On our forklift mast the lift chains pull up on a cross plate behind the two outer uprights. I need a stiffener at each end that takes this pull into the upright. Datum: the upright's rear outer edge, at the cross plate's top face.

The upright is steel channel with a 15 mm web, flat on its outer side, and runs 306 mm up from the datum. The cross plate is 25 mm thick, reaches 91 mm behind the datum, and also runs past the upright's outer side, at least 22 mm outboard of the web. Another steel plate, 8 mm thick and 256 mm tall, stands across it from 71 to 79 mm behind, and ends at the stiffener.

The chain pulls 8.3 kN, 65 mm behind the datum. A moving steel band passes 101 mm behind, and a moving plate comes down to 319 mm above. Outboard, a hose runs 31 mm from the web. Make it for 600 a year.

The chain's pull tries to peel the cross plate off the upright, with 8.3 kN × 65 mm = 540 N m. A flat plate on edge resists that best, so this is a laser-cut rectangle of S355, 103 mm deep, 261 mm tall and 8 mm thick.

It lies on the web's outer face, overlapping it by 20 mm, and stands on the cross plate, so all its joints are plain fillet welds reached from outside. At the rear it goes 4 mm past the standing plate, which leaves a step for the weld, and still clears the moving band by 18 mm.

Where it leaves the upright, the modulus is 8 × 261² / 6 = 90,800 mm³, so bending gives only 6 MPa. I keep 8 mm because it matches the plate that it is welded to. The top corners are rounded to 5 mm. It is painted with the mast.

The part in build123d (millimetres):

```python
"""Gusset side, with y and z as on the truck: y points forward, z is the height over the floor, and the brief's datum is at y = -155, z = 1739. x is only its thickness, from 0 to 8."""

from build123d import *

MAST_Y = -85
MAST_TOP = 2000
CHANNEL_H = 140
MAST_BACK = MAST_Y - CHANNEL_H / 2
TIE_Z, TIE_T, TIE_YS, GUSSET_T = 1714, 25, (-246, -180), 8


def side(x=0):
    return Plane.YZ.offset(x)


def outline(plane, corners, inset=0):
    """A sketch through corners (u, v) or (u, v, radius)."""
    with BuildSketch() as sketch:
        with BuildLine():
            Polyline(*[c[:2] for c in corners], close=True)
        make_face()
        for u, v, radius in (c for c in corners if len(c) > 2):
            fillet(sketch.vertices().sort_by_distance((u, v, 0))[0], radius)
        if inset:
            offset(amount=-inset, kind=Kind.INTERSECTION)
    face = sketch.face()
    return plane * (face if face.normal_at().Z > 0 else -face)


with BuildPart() as gusset:
    extrude(outline(side(), [(TIE_YS[0] + 8, TIE_Z + TIE_T), (MAST_BACK + 20, TIE_Z + TIE_T), (MAST_BACK + 20, MAST_TOP, 5), (TIE_YS[0] + 8, MAST_TOP, 5)]), GUSSET_T)

result = gusset.part
```
